- Swivel pin on which a caster fork turns under a floor robot. It goes in from below by hand and can be pulled out for cleaning.
- Heights are from the floor.
- Fork: 4.25 mm bore from z 21 to 27; its underside at z 21 must be held up.
- Chassis: seat from z 27 to an open end at z 47, narrowing from 4.5 to 4.1 mm; a circuit board lies above it at z 53.5. A springy lip of 3.3 mm bore sits at z 45.8 and slopes both ways.
- Roller below: 18 mm diameter, axis at z 9 and 7 mm behind the stem.
- Loads: 15 N down and 20 N level, both at the roller's axis.
- Damp floors.
- Yearly need: 120,000.

Bending decides the section. At the chassis roof the moment is 20 × 18 + 15 × 7 = 465 N mm, and a 4 mm shank takes it at 74 MPa, which mild steel carries easily. The form is a plain headed pin, so I cold head it in C10C and zinc plate it against damp.

The head is 7 mm across and 1.5 mm thick. Its top lies at z 20.8 and leaves the fork 0.2 mm of play. Its underside at z 19.3 clears the roller by about 2 mm.

Near the tip a groove of 3.2 mm diameter, 1.8 mm wide, is rolled in for the chassis lip. A 0.3 mm chamfer on the tip spreads the lip on the way in.

CAD program (CadQuery, mm):

```python
"""Caster stem."""

import cadquery as cq

WALL = 2
PLAY = 0.2
FORK_Z = (17, 23)
STEM_TOP = 48.5
STEM_LIP = STEM_TOP - 2.7


def turned(*profile):
    """The profile (r, z) revolved about z."""
    return cq.Workplane("XZ").polyline(profile).close().revolve(360, (0, 0, 0), (0, 1, 0))


def stem_profile():
    head, low, high = FORK_Z[1] - WALL - PLAY, STEM_LIP - 1.2, STEM_LIP + 0.6
    return [
        (0, head - 1.5),
        (3.2, head - 1.5),
        (3.5, head - 1.2),
        (3.5, head),
        (2, head),
        (2, low),
        (1.6, low),
        (1.6, high),
        (2, high),
        (2, STEM_TOP - 0.3),
        (1.7, STEM_TOP),
        (0, STEM_TOP),
    ]


stem = turned(*stem_profile())

result = stem
```
